- Keeps hose water (IPX5) out of a mower's chassis, between a plastic tub and its lid.
- It lies in a groove in the tub's rim, 3.8 mm wide and 2.5 mm deep. The lid's flat face closes onto the rim itself.
- The groove runs from 0.7 mm inside to 3.1 mm outside this outline, symmetric about x = 0: corners (76, 114) radius 20, (76, −215) radius 100, (44, −301) radius 25.
- Sixteen screws pull the lid down, at most 104 mm apart, so the seal must not bow the flange.
- Outdoor use over several seasons; the lid may be opened for repair.
- 20,000 a year.

A closed ring has no joint to leak, so I press-mould it in silicone to the groove's own outline. One plate holds the cavity and a flat plate shuts it.

The section is a plain rectangle, 2.4 wide and 3.1 high. The lid squeezes it to 2.5, which is 0.6 / 3.1 = 19%: enough to follow small waves in the flange between screws.

Rubber changes shape but not volume, so the groove must have room for the bulge. The section is 7.4 mm² in a groove of 9.5 mm². Squeezed to 2.5 high it grows to about 3.0 wide, still short of the 3.8 mm groove, and the lid can seat on the rim. The free ring lies 0.7 mm from either groove wall, so it drops in without stretching.

CAD program (CadQuery, mm):

```python
"""Rim seal."""

import cadquery as cq

TUB = [(76, 114, 20), (76, -215, 100), (44, -301, 25)]
SEAL = (0, -2.4)
SEAL_H = 3.1


def both(half):
    """The whole outline from its left half."""
    return [*half, *((-x, y, r) for x, y, r in reversed(half) if x)]


def outline(corners, inset=0.0):
    """A closed outline with sharp corners, set in by inset."""
    wire = cq.Workplane("XY").polyline([(x, y) for x, y, _ in corners]).close()
    return wire.offset2D(-inset, "intersection") if inset else wire


def tub(inset):
    """The tub's outline as a solid, with its corners rounded."""
    top, middle, bottom = (r - inset for _, _, r in TUB)
    return (
        outline(both(TUB), inset)
        .extrude(SEAL_H)
        .edges("|Z").edges(">>Y[1]").fillet(middle)
        .edges("|Z").edges(">Y").fillet(top)
        .edges("|Z").edges("<Y").fillet(bottom)
    )


inner, outer = SEAL
result = tub(outer).cut(tub(inner))
```
